A transformer's core is a stack of thin insulated steel sheets. A steel strap crosses their cut edges. If it touched them it would join the sheets electrically and cause heating, so a pad must part the two.

- The core's crown under the strap is flat and 52 mm wide across the sheets. Beyond that it steps down by 7.5 mm.
- The strap is 50 mm wide and stands 2 mm off the crown. It is flat for 43 mm to each side of the core's middle, then bends away.
- The pad is fixed to the strap before assembly.
- At worst, two tie rods press the strap down with 17 kN each.
- Hot mineral oil, up to 100 °C.
- 1,600 a year.

The gap sets the thickness at 2 mm. The area is my choice: 62 mm across the sheets and 60 mm along the core. That is 5 mm more than the contact patch on every side, so a strap or pad set slightly off still can't touch a sheet's edge. The 62 mm also stays within the strap's flat length of 86 mm.

Pressboard insulates well in oil and is stiff enough for the load. If all the rods' pull came through the pad, the pressure would be 34,000 / (52 × 50) = 13 MPa.

The corners are rounded to 3 mm. The pad has no holes, since it is glued to the strap with oil-proof adhesive. A steel-rule die cuts it from sheet in one stroke.

The part in build123d (millimetres):

```python
"""Strap pad."""

from functools import cache
from build123d import *

PACKETS = [(135, 52), (120, 81), (105, 100), (85, 117), (70, 126), (55, 134)]  # strip width, stack over it
PAD_T = 2
CLAMP_W = 50


def outline(points, radii=()):
    with BuildSketch() as sketch:
        Polygon(*points, align=None)
        for point, radius in zip(points, radii):
            if radius:
                fillet(sketch.vertices().sort_by_distance((*point, 0))[0], radius)
    return sketch.sketch


def oblong(u0, u1, v0, v1, radius=0):
    return outline([(u0, v0), (u1, v0), (u1, v1), (u0, v1)], [radius] * 4)


def centred(width, height, at=(0, 0), radius=0):
    return oblong(at[0] - width / 2, at[0] + width / 2, at[1] - height / 2, at[1] + height / 2, radius)


def prism(sketch, plane, start, end, mode=Mode.ADD):
    extrude(plane.offset(start) * sketch, amount=end - start, dir=plane.z_dir, mode=mode)


@cache
def make_strap_pad():
    """Keeps a strap from shorting the edges of the laminations."""
    with BuildPart() as pad:
        prism(centred(PACKETS[0][1] + 10, CLAMP_W + 10, radius=3), Plane.XY, 0, PAD_T)
    return pad.part


result = make_strap_pad()
```
